This is the front panel of a warehouse carrier, 2,000 a year. Distances are ahead of the wheel axle, heights above the floor. The body's nose is an arc of 480 mm radius centred 60 mm ahead. An apron ends below at 73.5 mm. The top cover starts behind an arc of 520 mm radius about a point 18 mm behind the axle, and its lip at 222 mm needs support. Side skirts meet the panel along a slant from 262 mm (75 high) to 314 mm (233 high). M5 lugs stand at ±145 mm, 500 ahead, 85 high; a bracket face at ±68 mm, 450 ahead, 167 high. A scanner with a 70 mm head, 490 ahead, needs 180 degrees of view at 167 mm. Fit two C-shaped corner lights, 132 mm high with 18 mm bars, a 22 mm stop button and two 19 mm buttons. Indoor use, up to 40 °C.

Wells, bosses, light beds and a deep slot all sit on one curved skin, so I mould it in black ABS with a 4 mm wall and draft for the mould.

The scanner sets the main feature. A slot 30 mm high runs back to 480 mm, 10 mm behind the scanner's axis, so the view slightly exceeds 180 degrees. On the curved nose it comes out 465 mm wide. A notch in its floor and roof leaves 2 mm round the head.

The upper edge is bevelled, from 233 mm at the cover down to 212 mm at the nose. Two gussets behind it carry the cover's lip.

Each light lies in a bed 2 mm deep with 0.3 mm of play. The window behind it is smaller, which leaves a ledge for bonding.

The M5 screws sit in wells with slots that give 1.25 mm each way for shrinkage and warmth. Two bosses reach back to the bracket. The button holes, 22.3 and 19.2 mm, are drilled afterwards, square to the curve.

CAD program (CadQuery, mm):

```python
"""Front fascia."""

import math
import cadquery as cq

LENGTH = 1090
WIDTH = 830
WALL = 4
DRAFT = 1
EDGE_DRAFT, GATE_LAND = 0.5, 10
COVE, SHUT_OFF = WALL / 2, 4  # radius of the covers' inside corners; degrees of an edge at which the mould shuts
COVER_PLAY = 1.25  # each way in a cover's screw slots, for shrinkage and warmth
NOSE = LENGTH / 2 - 5  # the bumper strip stands 5 proud
END_R, SIDE_R, CORNER_R = 480, 2500, 12
END_Y = NOSE - END_R  # centre of an end's arc
BAND_Z = 75
LIP_Z = 222
REST_T = 2.4
REST_REACH = 7
FASCIA_REST_X = 215
BROW_Y, BROW_R, BROW_Z, BROW_SLOPE = 18, 520, 233, 0.55  # the fascia's bevel: a cone about a point behind the middle
WEDGE_TOP_Y = 314
WEDGE_FOOT_Y = 262
LIGHT_Z, LIGHT_H, LIGHT_BAR = 150, 132, 18
LIGHT_TIP_X, LIGHT_BACK_X, LIGHT_WRAP_Y = 242, 367, 323
LIGHT_SINK = 2
LIGHT_CROOK = 10
LIGHT_PLAY, GATE_ROOM = 0.3, 0.3  # round a diffuser in its bed; more above and below it, for the stub of its gate
LIGHT_ANGLE, LIGHT_BOARD_R = 41, 459  # the board's plane, from the centre of the end's arc
LIGHT_WINDOW_U, LIGHT_WINDOW_BAR = (-72, 93, 108), 10  # the window behind a diffuser, along the board: its tips, and both edges of its back
SLOT_Z, SLOT_H, SLOT_Y = 167, 30, 480  # the scanner looks out of this slot
BUTTON_Z, STOP_ANGLE, STOP_HOLE, BUTTON_HOLE = 155, 42, 22.3, 19.2
FRONT_BUTTONS = [(33.5, BUTTON_Z), (37.2, BUTTON_Z)]  # degrees round the end's arc, height
LUGS = [(145, 500), (348, 356)]  # x and y of the faces that aprons and fascias are screwed to
FASCIA_SCREW_Z, FASCIA_BOSS_X = 85, 68
SCANNER_WALL_Y = 450  # face of the end bracket
SCANNER_BODY, SCANNER_HEAD, SCANNER_H, SCANNER_Z = (80, 80, 46), (60, 70), 95, 100  # a type 3 unit, 80 x 80 x 95; its window widens upward, and it scans 67 above its foot
SCANNER_Y = SCANNER_WALL_Y + SCANNER_BODY[1] / 2
TAPER = math.tan(math.radians(DRAFT))


def polar(r, angle):
    return r * math.cos(math.radians(angle)), r * math.sin(math.radians(angle))


def outline(end_r, end_y, side_r):
    """A plan of four arcs: ends about (0, -+end_y), and sides concentric with the body's."""
    side_x = SIDE_R - WIDTH / 2
    apart = math.hypot(side_x, end_y)
    turn = math.atan2(end_y, side_x) + math.acos((side_r**2 + apart**2 - end_r**2) / (2 * side_r * apart))
    x, y = side_r * math.cos(turn) - side_x, side_r * math.sin(turn)
    return (
        cq.Workplane()
        .moveTo(-x, -y)
        .threePointArc((0, -end_y - end_r), (x, -y))
        .threePointArc((side_r - side_x, 0), (x, y))
        .threePointArc((0, end_y + end_r), (-x, y))
        .threePointArc((side_x - side_r, 0), (-x, -y))
        .close()
        .val()
    )


def plan(inset):
    wire = outline(END_R - inset, END_Y, SIDE_R - inset)
    return cq.Sketch().face(wire).vertices().fillet(max(CORNER_R - inset, 4)).reset()


def hull(inset, z0=-20, z1=300):
    """The body's upright walls, as a solid that lies so far inside the skin."""
    return cq.Workplane(origin=(0, 0, z0)).placeSketch(plan(inset)).extrude(z1 - z0)


def drafted_hull(z0):
    """The body from z0 up. Its lower edge falls away across the wall, to leave a mould sideways."""
    edge = (
        cq.Workplane(origin=(0, 0, z0))
        .placeSketch(plan(WALL + 1), plan(0).moved(cq.Location(cq.Vector(0, 0, EDGE_DRAFT))))
        .loft(ruled=True)
    )
    gate = cq.Workplane(origin=(0, 1 - NOSE, z0)).box(GATE_LAND, 2 * WALL, 1, centered=(True, False, False))
    return hull(0, z0 + EDGE_DRAFT).union(edge).union(gate)


def on_end(angle, z, r=END_R):
    """A plane on the nose's arc that faces outward."""
    x, y = polar(1, angle - 90)
    return cq.Plane(origin=(x * r, y * r - END_Y, z), xDir=(*polar(1, angle), 0), normal=(x, y, 0))


def peg(at, d, length):
    """A drafted round that is d across at its foot and widens toward the front."""
    return cq.Solid.makeCone(d / 2, d / 2 + length * TAPER, length, cq.Vector(*at), cq.Vector(0, -1, 0))


def core_pin(at, d, length):
    """A drafted round that is d across at its foot and narrows toward the front."""
    return cq.Solid.makeCone(d / 2, d / 2 - length * TAPER / 2, length, cq.Vector(*at), cq.Vector(0, -1, 0))


def slot_peg(at, d, length):
    """Like a peg, but drawn out along x by a cover's play."""
    wide = d + 2 * length * TAPER
    return (
        cq.Workplane("XZ", origin=at)
        .slot2D(d + 2 * COVER_PLAY, d)
        .workplane(offset=length)
        .slot2D(wide + 2 * COVER_PLAY, wide)
        .loft()
    )


def rest(at, length, high):
    """A gusset that the top cover's lip bears on. Its tip lies at the point, and it grows forward into its wall."""
    thin, grow = REST_T - length * TAPER, 2 * length * math.tan(math.radians(DRAFT / 2))
    return (
        cq.Workplane("XZ", origin=at)
        .center(0, -high / 2)
        .rect(thin, high)
        .workplane(offset=length)
        .rect(thin + grow, high + grow)
        .loft()
    )


def wedge_y(z):
    """The slanted seam between a fascia and a skirt."""
    return WEDGE_FOOT_Y + (WEDGE_TOP_Y - WEDGE_FOOT_Y) * (z - BAND_Z) / (BROW_Z - BAND_Z)


def screw_well(x, y, z):
    """A boss that reaches back from an end's wall to its lug, the well in it for an M5 screw's head, and the screw's slot."""
    boss = slot_peg((x, -y, z), 16, 45).intersect(hull(WALL / 2))
    return boss, slot_peg((x, -y - WALL, z), 10, 45), slot_peg((x, -y + 1, z), 5.5, WALL + 2)


FASCIA_WELLS = [(s * LUGS[0][0], LUGS[0][1], FASCIA_SCREW_Z) for s in (-1, 1)]
LIGHT_PLANE = on_end(LIGHT_ANGLE, LIGHT_Z, LIGHT_BOARD_R)


def c_shape(tip, inner, outer, tall, gap, crook_r, tip_r):
    """A C whose bars run from its back to tip, with rounded crooks and tips."""
    return (
        cq.Sketch()
        .polygon([
            (tip, -tall / 2), (outer, -tall / 2), (outer, tall / 2), (tip, tall / 2),
            (tip, gap / 2), (inner, gap / 2), (inner, -gap / 2), (tip, -gap / 2), (tip, -tall / 2),
        ])
        .vertices(">>X[1]").fillet(crook_r).reset()
        .vertices("<X").fillet(tip_r).reset()
    )


def light_c(shrink, taller=0):
    """The C of the right-hand front light as a prism along y, so much smaller all round, and so much taller at top and bottom."""
    tall, gap = LIGHT_H - 2 * shrink + 2 * taller, LIGHT_H - 2 * LIGHT_BAR + 2 * shrink
    tip = LIGHT_TIP_X + shrink
    face = c_shape(tip, LIGHT_BACK_X + shrink, tip + 180, tall, gap, LIGHT_CROOK + shrink, 4)
    side = (
        cq.Workplane("YZ", origin=(200, -LIGHT_WRAP_Y - shrink - 150, LIGHT_Z))
        .rect(300, tall + 1)
        .extrude(250)
        .edges("|X")
        .fillet(9)
    )
    return cq.Workplane("XZ", origin=(0, -LIGHT_WRAP_Y, LIGHT_Z)).placeSketch(face).extrude(170).intersect(side)


def light_window():
    """The light shines through here. It widens outward, and leaves a ledge that the diffuser is bonded to."""
    (tip, inner, outer), bars = LIGHT_WINDOW_U, LIGHT_H - LIGHT_BAR

    def face(grow):
        tall, gap = bars + LIGHT_WINDOW_BAR + 2 * grow, bars - LIGHT_WINDOW_BAR - 2 * grow
        c = c_shape(tip - grow, inner - grow, outer + grow, tall, gap, 16 - grow, 3 + grow)
        return c.vertices(">X").fillet(3 + grow).reset()

    length = 32
    out, along = polar(length, LIGHT_ANGLE)  # straight forward, as seen from the board
    far = face(length * math.tan(math.radians(SHUT_OFF))).moved(cq.Location(cq.Vector(-along, 0, out)))
    return cq.Workplane(LIGHT_PLANE).placeSketch(face(0), far).loft()


def brow(inset):
    z = BROW_Z - inset * math.hypot(1, BROW_SLOPE)
    top = z + BROW_SLOPE * (BROW_R - 400)
    return (
        cq.Workplane("XZ", origin=(0, BROW_Y, 0))
        .polyline([(0, 0), (600, 0), (600, z - BROW_SLOPE * (600 - BROW_R)), (400, top), (0, top)])
        .close()
        .revolve(360, (0, 0, 0), (0, 1, 0))
    )


def recess(grow):
    """The scanner's slot, so much larger all round."""

    def opening(wider):
        return cq.Sketch().rect(600 + 2 * wider, SLOT_H + 2 * wider).vertices().fillet(3 + wider).reset()

    depth = 70
    return (
        cq.Workplane("XZ", origin=(0, grow - SLOT_Y, SLOT_Z))
        .placeSketch(opening(grow), opening(grow + depth * TAPER).moved(cq.Location(cq.Vector(0, 0, depth))))
        .loft()
        .faces(">Y")
        .edges()
        .fillet(COVE + grow)
    )


def scanner_notch():
    """Through the slot's floor and roof, for the scanner's head; it widens toward the back."""
    foot, (x, y) = SLOT_Z - SLOT_H / 2 - 2 * WALL, polar(SCANNER_HEAD[1] / 2 + 2, -SHUT_OFF)
    dx, dy = polar(28, 90 - SHUT_OFF)
    return (
        cq.Workplane(origin=(0, -SCANNER_Y, foot))
        .moveTo(x, y)
        .lineTo(x + dx, y + dy)
        .lineTo(-x - dx, y + dy)
        .lineTo(-x, y)
        .threePointArc((0, -math.hypot(x, y)), (x, y))
        .close()
        .extrude(SCANNER_Z + SCANNER_H + 2 - foot)
    )


def fascia_holes():
    """Plane and diameter of each switch's hole, drilled after moulding."""
    return [(on_end(STOP_ANGLE, BUTTON_Z), STOP_HOLE), *((on_end(*at), BUTTON_HOLE) for at in FRONT_BUTTONS)]


def cover_place():
    """Behind a fascia's brow the top cover begins."""
    return hull(WALL).intersect(cq.Workplane(origin=(0, BROW_Y, 200)).circle(BROW_R).extrude(100))


def on_slot_rim(edge):
    """Whether an edge lies where the slot's wall meets the inside of the nose."""
    middle = edge.positionAt(0.5)
    off_wall = math.hypot(middle.x, middle.y + END_Y) - (END_R - WALL)
    return middle.y < -END_Y and abs(off_wall) < 0.01 and abs(middle.z - SLOT_Z) < SLOT_H


def fascia_room():
    """What lies behind a fascia, coved under the brow and round the recess's wall."""
    room = hull(WALL).intersect(brow(WALL)).faces("%CONE").edges().fillet(COVE)
    return room.cut(recess(WALL)).edges().filter(on_slot_rim).fillet(COVE)


def fascia_moulding():
    fascia = (
        cq.Workplane("YZ")
        .polyline([(-560, BAND_Z), (-WEDGE_FOOT_Y, BAND_Z), (-wedge_y(260), 260), (-560, 260)])
        .close()
        .extrude(420, both=True)
        .intersect(drafted_hull(BAND_Z))
        .intersect(brow(0))
        .cut(cover_place())
        .cut(fascia_room())
    )
    tip = math.sqrt((BROW_R - REST_REACH) ** 2 - FASCIA_REST_X**2) - BROW_Y
    for s in (-1, 1):
        gusset = rest((s * FASCIA_REST_X, -tip, LIP_Z - REST_REACH * TAPER), 45, 24)
        fascia = fascia.union(gusset.intersect(hull(WALL / 2)).intersect(brow(WALL / 2)))

    wells = [screw_well(*at) for at in FASCIA_WELLS]
    for boss, _, _ in wells:
        fascia = fascia.union(boss)

    seats = [(s * FASCIA_BOSS_X, -SCANNER_WALL_Y, SLOT_Z) for s in (-1, 1)]
    tall = SLOT_Y - WALL - SCANNER_WALL_Y
    for seat in seats:
        fascia = fascia.union(peg(seat, 9, tall + 1.5))
    for seat in seats:
        fascia = fascia.cut(core_pin(seat, 3.4, tall - 1))

    # what the cavity's steel forms: the recess, the beds of the two lights and the screw wells
    fascia = fascia.cut(recess(0))
    bed = light_c(-LIGHT_PLAY, GATE_ROOM).cut(hull(LIGHT_SINK))
    fascia = fascia.cut(bed).cut(bed.mirror("YZ"))
    for _, well, slot in wells:
        fascia = fascia.cut(well).cut(slot)

    window = light_window()
    fascia = fascia.cut(window).cut(window.mirror("YZ"))
    return fascia.cut(scanner_notch())


fascia = fascia_moulding()
for plane, d in fascia_holes():
    fascia = fascia.cut(cq.Workplane(plane).circle(d / 2).extrude(2 * WALL, both=True))

result = fascia
```
